- A rainproof box for a 28 V fuse board, hung under a lander's deck and opened from below.
- Datum: the middle of its mounting face; Z points down, away from the mounting plate.
- Plate: M5 screws come through it at X = ±63.5, Y = ±88.5 and reach 9.6 mm in.
- Board: 80 × 150 × 1.6 mm, centred at X = -10, on 6 mm spacers. M3 screws at X = -44 and 24, Y = ±14 and ±69, reach 4.4 mm past the spacers.
- +X side: four M12 × 1.5 cable glands at Y = -56, 0, 28 and 56, Z = 23. Their threads are 8 mm long and screw into the wall, without nuts.
- -X side: a toggle switch at Y = 40, Z = 32. Its body is 28 mm along Y, 16 along Z and 20 deep. Its 12 mm bush is 15 mm long and takes a 6 mm nut.
- Lid: flat, on four M4 screws in line with the M5 ones, sealed by a 2 mm rubber cord.
- One a year.

For one box, a solid block is the simplest way to stay dry: no seams, and a true face for the seal. I mill it from 6061-T6, 140 × 190 × 46 mm.

The height comes from the stack inside. The floor is 10 mm, so the M3 threads end blind. The board's top is then at 17.6, and the switch body runs from 24 to 40, between the board and the lid.

The walls are 8 mm. With the 6 mm nut, that uses 14 of the bush's 15 mm. It also leaves room for a seal groove, 2.4 mm wide and 1.6 mm deep, which squeezes the cord by 20%. The glands' 8 mm threads end flush with the inside and leave nothing for a nut, so their holes are tapped right through: drill 10.5 mm, then tap M12 × 1.5. The model shows them plain, at 12 mm.

A post stays in each corner, with an M4 thread from below and an M5 thread from above, both blind. The groove passes inside the screws, so water at a lid screw stays outside the seal. The pocket's 8 mm corner radii suit a stout cutter.

The model, in CadQuery:

```python
"""Power box."""

from math import radians, tan
import cadquery as cq

CLEAR = {3: 3.2, 4: 4.5, 5: 5.5, 6: 6.6, 8: 9, 10: 11, 12: 12.5}
PITCH = {3: 0.5, 4: 0.7, 5: 0.8, 6: 1, 8: 1.25, 10: 1.5, 12: 1.75, 16: 2}
BOX = (140, 190, 46)
BOX_WALL = 8
BOX_FLOOR = 10
BOX_CORNER = 8
BOX_BOLTS = [(x, y) for x in (-63.5, 63.5) for y in (-88.5, 88.5)]
BOX_POST, GLAND_Z, GLAND_ROW, SWITCH_PLUG = 15, 23, (-56, -28, 0, 28, 56), -28
SEAL_AT = 3.5
SEAL_GROOVE = (2.4, 1.6)
SWITCH_AT = (40, 32)
BOARD_AT = -10
BOARD_BOLTS = [(x, y) for x in (-34, 34) for y in (-69, -14, 14, 69)]


def drill_depth(size, depth):
    return depth + 3 * PITCH[size]


def tapped(plane, points, size, depth):
    """Blind tapped holes (place, size, thread depth), each with its core hole and drill point."""
    core, floor = (size - PITCH[size]) / 2, drill_depth(size, depth)
    half = [(0, 0), (size / 2, 0), (size / 2, -depth), (core, -depth), (core, -floor), (0, -floor - core / tan(radians(59)))]
    cutter = cq.Workplane("XZ").polyline(half).close().revolve(360, (0, 0), (0, 1)).val()
    return cq.Workplane(plane).pushPoints(points).eachpoint(lambda at: cutter.moved(at), True)


def gland_places():
    """For the cables to the scanner, the inertial unit, the computer and the battery. Tapped M12 x 1.5, but drawn plain at 12 mm."""
    return [(y, GLAND_Z) for y in GLAND_ROW if y != SWITCH_PLUG]


def box_room():
    """The inside of the power box: a post is left in each corner for its screws."""
    x, y = BOX[0] / 2 - BOX_WALL, BOX[1] / 2 - BOX_WALL
    a, b = x - BOX_POST, y - BOX_POST
    points = [(x, -b), (x, b), (a, y), (-a, y), (-x, b), (-x, -b), (-a, -y), (a, -y)]
    room = cq.Wire.makePolygon([cq.Vector(px, py, 0) for px, py in points], close=True)
    return room.fillet2D(BOX_CORNER, room.Vertices())


def seal_line(offset=0.0):
    """The middle of the lid's seal, or a line that far outside it."""
    return box_room().offset2D(SEAL_AT + offset)[0]


width, depth = SEAL_GROOVE
room = cq.Workplane("XY").add(box_room()).toPending().extrude(BOX[2]).translate((0, 0, BOX_FLOOR))
groove = (
    cq.Workplane("XY")
    .add([seal_line(width / 2), seal_line(-width / 2)])
    .toPending()
    .extrude(depth)
    .translate((0, 0, BOX[2] - depth))
)

top = cq.Plane((0, 0, BOX[2]), (1, 0, 0), (0, 0, 1))
bottom = cq.Plane((0, 0, 0), (1, 0, 0), (0, 0, -1))
floor = cq.Plane((BOARD_AT, 0, BOX_FLOOR), (1, 0, 0), (0, 0, 1))

glands = cq.Workplane("YZ", origin=(BOX[0] / 2, 0, 0)).pushPoints(gland_places()).circle(12 / 2).extrude(-BOX_WALL)
switch = cq.Workplane("YZ", origin=(-BOX[0] / 2, 0, 0)).center(*SWITCH_AT).circle(CLEAR[12] / 2).extrude(BOX_WALL)

result = (
    cq.Workplane("XY")
    .box(*BOX, centered=(True, True, False))
    .cut(room)
    .cut(groove)
    .cut(tapped(top, BOX_BOLTS, 4, 12))
    .cut(tapped(bottom, BOX_BOLTS, 5, 12))
    .cut(tapped(floor, BOARD_BOLTS, 3, 6))
    .cut(glands)
    .cut(switch)
)
```
